This plate closes a robot's hull and carries its arm. Datum: hull's centre line, midway between the track wheels' axles, x right seen from the front, y rearward, mm.

Rim: x ±226, y −412 to 400, M5 threads at x ±221, y −384 to 372 by 84. Walls and beams at y −407, −250, −30, 395 have M5 at x ±48, ±145.

Arm flange (−79,−140): 160 spigot, twelve M6 on 180, the first 15° off x, 170 N m. Mast (146,−305): four M5 on 80, on its x and y axes; motor below, shaft 8, M4 at −35/13, ±15 from it.

Two 160 × 185 batteries, 20 apart, lift out at (0,115). Hand access, 150 square, at (116,−128).

M12 sockets, M16 thread 10 long, nut 4: (92,−233), (172,−233), (200,−275). Aerial: M5 (−200,−325±8), M16 gland (−196,−290). Stop button 22 (150,330). M8 lifting eyes (±200,−236/365), 120 kg together. Rack keepers: M4 (±201±9,−349).

Hosed down; threadlocker seals the screws' threads. 60 yearly.

The arm's moment governs the plate. On twelve M6 screws it gives at most 4 × 170 / (12 × 0.18) = 315 N each, about 7 MPa of shear on half the threads' 5 mm core cylinder through 6 mm of metal. So I use 6 mm 5052 plate, 452 × 812 mm, laser cut and then routed. The arm's flange lies between the two beams, which carry the load to the hull's sides.

The battery opening is 350 × 205 mm, 5 to 10 mm clear all round; the access opening is 160 × 152 mm. Both have a rebate 6 mm wide and 2 mm deep for a foam seal, and tapped holes for a lid.

Under each M12 socket the plate is thinned to 3 mm. With the 4 mm nut on, 3 mm of the socket still stands out; through the full 6 mm nothing would. Each lifting eye gets a shallow recess for an O-ring.

Three pockets in the underside leave a 3 mm web and save about 0.48 kg.

CAD program (CadQuery, mm):

```python
"""Deck."""

import math
import cadquery as cq

CLEARANCE = {3: 3.4, 4: 4.5, 5: 5.5, 6: 6.6, 8: 9}
GLAND_HOLE = 16.4
SOCKET_HOLE = 16.2
SOCKET_SEAT = 22
HULL_X, WALL = 226, 10
FRONT_Y, REAR_Y = -412, 400
DECK_T = 6
DECK_POCKETS, DECK_WEB = [((-176, -34), (250, 378)), ((-22, 120), (250, 378)), ((-164, 30), (-390, -268))], 3  # in its underside
BEAM_Y = (-250, -30)
RIM_SCREWS_Y = [-384 + 84 * k for k in range(10)]
RIM_SCREWS_X = (-145, -48, 48, 145)
CROSS_ROWS = (FRONT_Y + WALL / 2, *BEAM_Y, REAR_Y - WALL / 2)
DECK_SCREWS = [(s * (HULL_X - WALL / 2), y) for s in (-1, 1) for y in RIM_SCREWS_Y] + [(x, y) for y in CROSS_ROWS for x in RIM_SCREWS_X]
HATCH_Y = 115
PACK_HATCH = dict(at=(0, HATCH_Y), opening=(350, 205), lip=18, screw=5, spans=(3, 2))  # over the two batteries
SERVICE_HATCH = dict(at=(116, -128), opening=(160, 152), lip=16, screw=4, spans=(2, 2))  # over the fuses, the contactor and the power board
REBATE_W = 6
REBATE_H = 2
LIFTING_EYES = [(x, y) for x in (-200, 200) for y in (-236, 365)]
EYE_SEAL_SEAT = (15.2, 1.2)
LATCH_X = 201
STOP_AT, STOP_HOLE = (150, 330), 22.3
KEEPER_Y = -349
KEEPER_SCREWS = (-9, 9)
AERIAL_AT = (-273, -325)
AERIAL_FOOT = -200
AERIAL_GLAND = (-196, -290)
DECK_SOCKETS = {"Spotlight": (92, -233), "Tilt": (172, -233), "Zoom": (200, -275)}  # the mast's leads unplug here
ARM_X, WAIST_Y = -79, -140
WAIST_PILOT = 160
WAIST_PCD = 180
MAST_AT = (146, -305)
COLUMN_PCD = 80
WORM_SCREWS = [(x, y) for x in (-35, 13) for y in (-15, 15)]


def ring(count, diameter, start=0):
    return [polar_point(diameter / 2, start + 360 * k / count) for k in range(count)]


def polar_point(radius, degrees):
    return radius * math.cos(math.radians(degrees)), radius * math.sin(math.radians(degrees))


def block(xs, ys, zs, radius):
    return (
        cq.Workplane("XY", origin=(sum(xs) / 2, sum(ys) / 2, zs[0]))
        .rect(xs[1] - xs[0], ys[1] - ys[0])
        .extrude(zs[1] - zs[0])
        .edges("|Z")
        .fillet(radius)
    )


def around(half):
    return -half, half


def moved(points, origin):
    return [(x + origin[0], y + origin[1]) for x, y in points]


def hatch_screws(hatch):
    xs, ys = (
        [(k / spans - 0.5) * (side + hatch["lip"] + REBATE_W) for k in range(spans + 1)]
        for side, spans in zip(hatch["opening"], hatch["spans"])
    )
    return [(x, y) for x in xs for y in ys if x in (xs[0], xs[-1]) or y in (ys[0], ys[-1])]


def hatch_opening(hatch, wider, zs):
    xs, ys = [(c - side / 2 - wider, c + side / 2 + wider) for c, side in zip(hatch["at"], hatch["opening"])]
    return block(xs, ys, zs, 6 + wider)


# The holes are all sunk from the top face
deck = (
    block(around(HULL_X), (FRONT_Y, REAR_Y), (0, DECK_T), 3)
    .faces(">Z")
    .workplane(origin=(0, 0, 0))
    .pushPoints(DECK_SCREWS)
    .hole(CLEARANCE[5])
)

for hatch in (PACK_HATCH, SERVICE_HATCH):
    deck = (
        deck.cut(hatch_opening(hatch, 0, (0, DECK_T)))
        .cut(hatch_opening(hatch, REBATE_W, (DECK_T - REBATE_H, DECK_T)))
        .pushPoints(moved(hatch_screws(hatch), hatch["at"]))
        .hole(hatch["screw"])
    )

# Waist
deck = (
    deck.pushPoints([(ARM_X, WAIST_Y)])
    .hole(WAIST_PILOT + 0.5)
    .pushPoints(moved(ring(12, WAIST_PCD, 15), (ARM_X, WAIST_Y)))
    .hole(6)
)

# Mast and aerial
bracket = [(AERIAL_FOOT, AERIAL_AT[1] + y) for y in around(8)]
deck = (
    deck.pushPoints([MAST_AT])
    .hole(14)
    .pushPoints(moved(WORM_SCREWS, MAST_AT))
    .cskHole(CLEARANCE[4], 2.24 * 4, 90)  # for ISO 10642 heads
    .pushPoints(bracket + moved(ring(4, COLUMN_PCD), MAST_AT))
    .hole(5)
    .pushPoints([AERIAL_GLAND])
    .hole(GLAND_HOLE)
)

# Sockets, seated in the underside
sockets = list(DECK_SOCKETS.values())
socket_seats = cq.Workplane("XY").pushPoints(sockets).circle(SOCKET_SEAT / 2).extrude(DECK_T - DECK_WEB)
deck = deck.pushPoints(sockets).hole(SOCKET_HOLE).cut(socket_seats)

for xs, ys in DECK_POCKETS:
    deck = deck.cut(block(xs, ys, (0, DECK_T - DECK_WEB), 10))

# Stop button, lifting eyes and latch keepers
deck = (
    deck.pushPoints([STOP_AT])
    .hole(STOP_HOLE)
    .pushPoints(LIFTING_EYES)
    .cboreHole(CLEARANCE[8], *EYE_SEAL_SEAT)
    .pushPoints([(s * LATCH_X + x, KEEPER_Y) for s in (-1, 1) for x in KEEPER_SCREWS])
    .hole(4)
)

result = deck
```
